When a toy robot stands up, its shoulder shaft turns 60° relative to the torso. This part must use that motion to turn the head by 90°.

- Shaft: steel hexagon, 5 mm across flats. As a car, two of its corners lie 85° and 265° from the torso's long axis.
- Neck axis: parallel to the shaft, 12 mm further along the torso and 1 mm up.
- The head's halves have slots that point at the neck, 4.15 mm wide, starting 2.3 mm from the middle plane. As a car they lie at 50° to the torso's axis.
- The neck pegs leave 6.4 mm free on each side of the middle.
- A 10 N push on the head gives up to 21 N at the slots.
- 50,000 a year, dry.

A lever with a cross pin does this because the neck stands off the shaft. With the pin 33 mm from the shaft at 35°, it is seen from the neck at 50°. After 60° of shaft turn it is seen at about −40°. The head has then turned 90°, with no gear.

The lever is 3.8 mm thick, which leaves 0.4 mm to the slots on each side. It tapers from 8.6 mm at the hub to 6.2 mm at the pin. A push of 21 N bends it most beside the hub: 21 × 28.5/43 = 14 MPa. Glass-filled nylon takes that with little bending. The head still nods a little from play: the hole is 0.05 mm wider than the hexagon, which lets the lever turn 1° each way. With the slots' 0.15 mm, that is about 1.6° each way at the head while the shaft stands still.

The 4 mm pin is moulded on and reaches 7 mm to each side, so both halves of the head are driven alike. The hub is 12 mm long, for a good grip on the hexagon. Its hole is turned to match the shaft's corners and widens slightly for draft, with a chamfer to find the shaft. The mould parts at the lever's middle.

The part in build123d (millimetres):

```python
"""Head cam."""

import math
from build123d import *

DRAFT, RIB_DRAFT = 1, 0.6
LEAD_IN = 0.3
HEX_AF = 5
HEX_FIT = 0.05
JOURNAL_D = 9
TORSO_TILT = 5
CAM_R = 33
CAM_ANGLE = 35
CAM_PIN_D = 4


def tan(degrees):
    return math.tan(math.radians(degrees))


def polar(r, degrees, about=(0, 0)):
    return about[0] + r * math.cos(math.radians(degrees)), about[1] + r * math.sin(math.radians(degrees))


def heading(a, b):
    return math.degrees(math.atan2(b[1] - a[1], b[0] - a[0]))


def turned(point, degrees, about=(0, 0)):
    """A point of a frame that is turned by that angle and has its origin at about."""
    return polar(math.hypot(*point), heading((0, 0), point) + degrees, about)


def outline(corners, z, inset=0.0):
    """The closed line through the corners at height z, moved inward by inset."""
    if sum(a[0] * b[1] - a[1] * b[0] for a, b in zip(corners, corners[1:] + corners[:1])) < 0:
        corners = corners[::-1]
    points, arcs = [Vector(c[0], c[1], z) for c in corners], []
    for k, corner in enumerate(corners):
        come, go = (points[k] - points[k - 1]).normalized(), (points[(k + 1) % len(points)] - points[k]).normalized()
        inward = Vector(-come.Y - go.Y, come.X + go.X)
        tip, way = points[k] + inward * inset / (1 + come.dot(go)), math.copysign(1, come.cross(go).Z)
        radius = max(corner[2] - way * inset, 0.3) if len(corner) > 2 and corner[2] else 0
        half = math.acos(min(come.dot(go), 1)) / 2
        arcs.append((tip - come * radius * math.tan(half), tip + inward.normalized() * way * radius * (1 / math.cos(half) - 1), tip + go * radius * math.tan(half)))
    edges = []
    for arc, following in zip(arcs, arcs[1:] + arcs[:1]):
        if (arc[0] - arc[2]).length > 1e-6:
            edges.append(Edge.make_three_point_arc(*arc))
        if (arc[2] - following[0]).length > 1e-6:
            edges.append(Edge.make_line(arc[2], following[0]))
    return Wire(edges)


def slab(corners, z0, z1, inset=0.0, draft=DRAFT):
    """The outline extruded from z0 to z1; it narrows toward z1 by the draft."""
    if not draft:
        return Solid.extrude(Face(outline(corners, z0, inset)), (0, 0, z1 - z0))
    return Solid.make_loft([outline(corners, z0, inset), outline(corners, z1, inset + abs(z1 - z0) * tan(draft))], True)


def cone(at, d, z0, z1, draft=RIB_DRAFT):
    """A round post or hole of diameter d at z0; it narrows toward z1 by the draft."""
    plane, high = Plane((at[0], at[1], z0), x_dir=(1, 0, 0), z_dir=(0, 0, z1 - z0)), abs(z1 - z0)
    return Solid.make_cone(d / 2, d / 2 - high * tan(draft), high, plane) if draft else Solid.make_cylinder(d / 2, high, plane)


def rod(at, d, z0, z1):
    return cone(at, d, z0, z1, 0)


def peg(at, d, tip, root, draft=0):
    """A round peg that has its size at its chamfered tip."""
    neck = tip + math.copysign(LEAD_IN, root - tip)
    return cone(at, d, neck, root, -draft).fuse(cone(at, d, neck, tip, 45))


def hexagon(at, across, z0, z1, turn=0, draft=0):
    return slab([polar(across / math.sqrt(3), turn + 60 * k, at) for k in range(6)], z0, z1, draft=draft)


def socket(seat, mouth, turn=0):
    """The hole for a hexagon shaft: it fits at the seat and widens toward the mouth."""
    return hexagon((0, 0), HEX_AF + HEX_FIT, seat, mouth, turn, -RIB_DRAFT)


def socket_mouth(seat, mouth, turn=0):
    """The chamfer that leads the shaft into such a socket."""
    across = HEX_AF + HEX_FIT + 2 * abs(mouth - seat) * tan(RIB_DRAFT) + 2 * LEAD_IN
    return hexagon((0, 0), across, mouth, mouth + math.copysign(2 * LEAD_IN, seat - mouth), turn, 45)


def grow(*solids):
    add(list(solids))


def carve(*solids):
    add(list(solids), mode=Mode.SUBTRACT)


tip = polar(CAM_R, CAM_ANGLE)
lever = [turned(corner, CAM_ANGLE) for corner in ((0, -4.3), (CAM_R, -3.1), (CAM_R, 3.1), (0, 4.3))]
with BuildPart() as cam:
    grow(slab(lever, -1.9, 1.9, draft=0), rod(tip, 6.4, -1.9, 1.9), *(cone((0, 0), JOURNAL_D, 0, z) for z in (6, -6)), *(peg(tip, CAM_PIN_D, z, 0) for z in (7, -7)))
    carve(socket(-6, 6, 90 - TORSO_TILT), socket_mouth(-6, 6, 90 - TORSO_TILT))

result = cam.part
```
